Forty small shafts a year, please, each carrying one brow of a robot face. Datum: the front face of the bearing boss, in mm.

The boss is nylon, 12 long, reamed 4.1. In front of it the brow is bonded on; its blind socket ends 9.5 ahead. Behind the boss sits a coupler 8 long with a 4.1 bore, clamped by an M3 set screw 16.1 behind the datum. The head of a servo's screw lies 21.5 behind the datum and must not be touched.

The shaft turns 25° each way with up to 0.18 N m, and neither the brow nor the coupler may slip round on it. When the brow is level the coupler must stand upright, without any setting by the fitter. A thumb can press the brow's end, 23.5 from the axis, with 50 N straight back.

The thumb bends the shaft with 50 × 23.5 = 1,175 N mm. A 3 mm rod would see 443 MPa, far beyond stainless 303's yield of about 240. A 4 mm rod has a section modulus of about 5.5 mm³ at its flat, which gives 214 MPa. That just passes, and it fits the reamed boss with 0.1 mm of play.

Ground rod is used as it comes, so only the ends are faced and chamfered. The length is 29 mm: from the bottom of the brow's socket to 2 mm short of the servo's screw.

Each end has a flat 7 mm long that leaves 3 mm of the diameter. One keys the brow and the other takes the set screw. Both are milled in one set-up and so lie in one plane, which lines up brow and coupler without adjustment. The rear flat starts 0.5 mm behind the boss, so the bearing runs on full round.

The part in FreeCAD (millimetres):

```python
"""Brow shaft. z = 0 is its rear end and z points forward, so the boss's front face lies at z = 19.5. Both ends are alike."""

import FreeCAD as App
import Part
from FreeCAD import Vector

TURNED_BEVEL = 0.3
SHAFT_D = 4
SHAFT_L = 29
SHAFT_FLAT = 3
SHAFT_FLAT_L = 7


def block(x, y, z):
    """A box between two values on each axis."""
    return Part.makeBox(x[1] - x[0], y[1] - y[0], z[1] - z[0], Vector(x[0], y[0], z[0]))


shaft = Part.makeCylinder(SHAFT_D / 2, SHAFT_L)
shaft = shaft.makeChamfer(TURNED_BEVEL, [e for e in shaft.Edges if isinstance(e.Curve, Part.Circle)])
for span in ((0, SHAFT_FLAT_L), (SHAFT_L - SHAFT_FLAT_L, SHAFT_L)):
    shaft = shaft.cut(block((-SHAFT_D, SHAFT_D), (SHAFT_FLAT - SHAFT_D / 2, SHAFT_D), span))

result = shaft.removeSplitter()
Part.show(result)
```
